Each long side of a small indoor robot needs a member, 45 g at most, that carries two gearmotors and joins the ends, floor and top; 4,000 are needed a year. Measured from the middle of its outer face (y along, z up), the axles pass at y ±70.5 in 7.2 mm bosses, and each motor points toward the middle, with a 4 mm spigot 12 mm from its axle, M3 screws at 20.6 mm and z ±8.75, and a 3.4 mm lug at 30 mm that stands 0.4 mm proud. End panels lap it from y ±75.5, 34.96 mm apart inside, then slope in at 30° from y ±84.1 to upright faces at ±94.5; M3 screws 6 mm in from the outer face hold them at y ±79, and the floor and top at ±52.7, where motors block the inside, while each wheel brings 2.5 N and 0.15 N m at stall.

The loads are small: 0.15 N m on two screws 17.5 mm apart is about 9 N each. Fit and threads settle the shape.

I fold a channel from 1.52 mm 5052-H32, laser cut, with two bends. It weighs about 36 g. At 34.66 mm high, it slides between the end panels with 0.3 mm of play. The 11 mm flanges leave 5 mm beyond the screws' axes, and a 5.5 mm nut with a flat to the wall clears the bend.

At y ±79 the holes are 3.4 mm, for screws with nuts. At ±52.7 the motors block the way to a nut, so those holes are tapped M3, three threads deep, and limited to 0.3 N m. All eight flange holes begin less than 2 mm from a bend, where folding would pull them oval. They are therefore left out of the laser cutting and drilled after folding, 3.4 mm for the nuts' screws and 2.5 mm for the taps.

The flanges stop at y ±83.5. The wall runs on and follows the panel's slope with a 0.3 mm gap, so a 1.6 mm relief separates it from each bend. Wall holes clear the boss (9 mm), spigot (4.5 mm) and lug (7.5 mm).

CAD program (FreeCAD, mm):

```python
"""Side member. Origin in the middle of the wall's outer face; the flanges point to -x."""

import math
import FreeCAD as App
import Part
from FreeCAD import Vector

WHEELBASE = 141
SHEET = 1.52  # stock gauge
BEND_R = SHEET
FRAME_W, FRAME_L, FRAME_H = 141, 192, 38
SLOPE_RUN, SLOPE_ANGLE = 11.5, 30
SLOPE_DROP = SLOPE_RUN * math.tan(math.radians(SLOPE_ANGLE))
SEAM = 0.3
BOLT_HOLE_D = 3.4
BOLT_X, CORNER_BOLT_Y, PLATE_BOLT_Y = 64.5, 79, 52.7
NEST_PLAY = 0.3  # of a side member between an end panel's flanges, which the corner screws draw onto it
SIDE_H = FRAME_H - 2 * SHEET - NEST_PLAY
SIDE_FLANGE_W, SIDE_FLANGE_L = 11, 167
RELIEF_W, RELIEF_DEPTH = 1.6, 4.8
SHAFT_HOLE_D, SPIGOT_HOLE_D = 9, 4.5
LUG_HOLE_D = 7.5
MOUNT_X = 20.6
MOUNT_PITCH = 17.5
LUG_X = 30
MODULE = 0.5
PINION_TEETH, WHEEL_TEETH = 12, 36
GEAR_CENTRES = MODULE * (PINION_TEETH + WHEEL_TEETH) / 2
M3 = 3


def tan(degrees):
    return math.tan(math.radians(degrees))


def both_sides(x, y):
    return [(x, y), (x, -y)]


def wall_holes():
    """Place and diameter of each hole in a side member's wall: shaft, spigot, strap lug and bolts of both gearmotors."""
    motor = [(0, 0, SHAFT_HOLE_D), (GEAR_CENTRES, 0, SPIGOT_HOLE_D), (LUG_X, 0, LUG_HOLE_D)]
    motor += [(x, z, BOLT_HOLE_D) for x, z in both_sides(MOUNT_X, MOUNT_PITCH / 2)]
    return [(end * (WHEELBASE / 2 - x), z, d) for end in (-1, 1) for x, z, d in motor]


def flange_holes(y):
    """Places of a pair of screw holes in each flange of a side member."""
    return both_sides(BOLT_X - FRAME_W / 2, y)


def wall_nose():
    """Upper corners of the wall's end, from the bend relief on; it follows the inside of the end panel."""
    inset = SHEET + SEAM
    tip = (FRAME_L / 2 - inset, FRAME_H / 2 - SLOPE_DROP - inset * tan((90 - SLOPE_ANGLE) / 2))
    root_y = SIDE_FLANGE_L / 2 + RELIEF_W
    return [(root_y, tip[1] + (tip[0] - root_y) * tan(SLOPE_ANGLE)), tip]


def bent_block(inset, radius):
    """Block within the channel's outer faces, less the inset, with both bends rounded."""
    block = Part.makeBox(SIDE_FLANGE_W - inset, SIDE_FLANGE_L, SIDE_H - 2 * inset,
                         Vector(-SIDE_FLANGE_W, -SIDE_FLANGE_L / 2, inset - SIDE_H / 2))
    bends = [e for e in block.Edges
             if abs(e.CenterOfMass.x + inset) < 1e-6 and abs(e.CenterOfMass.y) < 1e-6]
    return block.makeFillet(radius, bends)


top, nose = SIDE_H / 2, wall_nose()
relief_z = top - RELIEF_DEPTH + RELIEF_W / 2
channel = bent_block(0, BEND_R + SHEET).cut(bent_block(SHEET, BEND_R))

# upper half of the wall's end, with the round bottom of the bend relief
outline = [(nose[0][0], relief_z), *nose, (nose[1][0], 0), (SIDE_FLANGE_L / 2, 0), (SIDE_FLANGE_L / 2, relief_z)]
points = [Vector(0, y, z) for y, z in outline]
relief = Part.Arc(points[-1], Vector(0, (SIDE_FLANGE_L + RELIEF_W) / 2, relief_z - RELIEF_W / 2), points[0])
wire = Part.Wire(Part.makePolygon(points).Edges + [relief.toShape()])
upper = Part.Face(wire).extrude(Vector(-SHEET, 0, 0))
lower = upper.mirror(Vector(0, 0, 0), Vector(0, 0, 1))
ends = [upper, lower] + [s.mirror(Vector(0, 0, 0), Vector(0, 1, 0)) for s in (upper, lower)]
side = channel.multiFuse(ends).removeSplitter()

holes = [Part.makeCylinder(d / 2, SHEET, Vector(-SHEET, y, z), Vector(1, 0, 0)) for y, z, d in wall_holes()]
for x, y in flange_holes(CORNER_BOLT_Y):  # for the corner screws, which have nuts
    holes.append(Part.makeCylinder(BOLT_HOLE_D / 2, SIDE_H, Vector(x, y, -top)))
for x, y in flange_holes(PLATE_BOLT_Y):  # tapped M3, three threads deep, for the floor and the top plate: 0.3 N m at most
    holes.append(Part.makeCylinder(M3 / 2, SIDE_H, Vector(x, y, -top)))

result = side.cut(holes)
Part.show(result)
```
